Air at up to 8 bar drives this piston 10 mm along a hard-anodised 23 H7 bore and back again, and a spring of 17.8 mm outside and 14.4 mm inside diameter adds 70 to 104 N on the way back. Seen from the face that rests on the cover, inside a hollow 20.5 mm wide and 1.9 mm deep, the bore has narrowed to its 23 mm after 5.1 mm, the fixed stop for the other end lies 21.1 mm away and the spring's far seat 29.5 mm away; the spring needs 27.8 mm in this position. It holds a 6 mm rod by an M3 countersunk screw, with a 6 × 1 O-ring, and carries a 1.78 mm quad ring and a ring magnet of 22 × 20 × 2 mm; a jammed jaw can press its far end sideways with about 600 N. Yearly need: 1,500.

Height is short, so the piston is a cup. It is 11.1 mm long, which leaves the 10 mm stroke, and the spring reaches up inside it to 1.7 mm below the top. A spring seated on the lower end would need 9.4 mm more cylinder.

Aluminium 6061-T6 keeps the moving mass low, and hard anodising gives it a running surface. Running face, seal groove and rod socket are turned in one chucking so that they share an axis; the spring pocket is milled.

The skirt below the seal groove is the second bearing for the rod. Its 3.3 mm of length takes 600 N at about 8 MPa. The 19.94 mm crown carries the magnet and enters the cover's hollow. A boss 0.2 mm high keeps the crown off the cover, so opening air reaches its face at once.

The model, in build123d:

```python
"""Piston."""

from build123d import *

LEAD_IN = 0.3
CLIP_DEPTH = 1.2
BORE_D = 23
SPRING_SEAT_D, SPRING_SEAT_DEPTH = 18.4, 33.9
TRAVEL = 10  # of the piston
CLIP_T = 1.2
COVER_DEPTH = CLIP_DEPTH + CLIP_T
COVER_WEB = 2
BUSH_H = 8.4
PISTON_DEPTH = COVER_DEPTH + COVER_WEB
PISTON_H = SPRING_SEAT_DEPTH - BUSH_H - TRAVEL - PISTON_DEPTH
PISTON_D = BORE_D - 0.12  # before anodising
BOSS_D, BOSS_H = 11, 0.2
MAGNET_BORE = 20
MAGNET_AT = 4.1
CROWN_D = MAGNET_BORE - 0.06
PISTON_GROOVE_D, PISTON_GROOVE_W, PISTON_GROOVE_AT = 20, 2.2, 5.3  # the skirt below it is the rod's second bearing
PISTON_SEAT_AT, HUB_D = 1.7, 12  # the spring reaches up between the hub and the skirt
SOCKET_D, SOCKET_L = 6, 7  # H7
SOCKET_GROOVE_D = 7.6
SOCKET_GROOVE_W = 1.4
SOCKET_GROOVE_AT = 7.7
SCREW_HEAD_D = 6.72
SCREW_SUNK = 0.2
SCREW_HOLE_D = 3.2
SINK_D = SCREW_HEAD_D + 2 * SCREW_SUNK
DOWN = (Align.CENTER, Align.CENTER, Align.MAX)


def bore(d, depth, lead_in=0):
    """A flat-bottomed hole at each current location."""
    Cylinder(d / 2, depth, align=DOWN, mode=Mode.SUBTRACT)
    if lead_in:
        Cone(d / 2, d / 2 + lead_in, lead_in, align=DOWN, mode=Mode.SUBTRACT)


with BuildPart() as piston:
    Cylinder(BOSS_D / 2, BOSS_H, align=DOWN)
    for d, start, end in ((CROWN_D, BOSS_H, MAGNET_AT), (PISTON_D, MAGNET_AT, PISTON_H)):
        with Locations((0, 0, -start)):
            Cylinder(d / 2, end - start, align=DOWN)

    # groove of the seal, and pocket of the spring
    with BuildSketch(Plane.XZ):
        with Locations((PISTON_GROOVE_D / 2, -PISTON_GROOVE_AT)):
            Rectangle(PISTON_D / 2, PISTON_GROOVE_W, align=(Align.MIN, Align.MAX))
        with Locations((HUB_D / 2, -PISTON_SEAT_AT)):
            Rectangle((SPRING_SEAT_D - HUB_D) / 2, PISTON_H, align=(Align.MIN, Align.MAX))
    revolve(axis=Axis.Z, mode=Mode.SUBTRACT)
    rims = [(CROWN_D, BOSS_H), (PISTON_D, MAGNET_AT), (PISTON_D, PISTON_H), (SPRING_SEAT_D, PISTON_H), (HUB_D, PISTON_H)]
    circles = piston.edges().filter_by(GeomType.CIRCLE)
    chamfer([e for e in circles for d, at in rims if abs(2 * e.radius - d) + abs(e.arc_center.Z + at) < 1e-6], LEAD_IN)

    # countersunk screw from above, socket of the rod from below
    bore(SCREW_HOLE_D, PISTON_H, (SINK_D - SCREW_HOLE_D) / 2)
    with Locations(Plane((0, 0, -PISTON_H), z_dir=(0, 0, -1))):
        bore(SOCKET_D, SOCKET_L, LEAD_IN)
    with Locations((0, 0, -SOCKET_GROOVE_AT)):
        bore(SOCKET_GROOVE_D, SOCKET_GROOVE_W)

result = piston.part
```
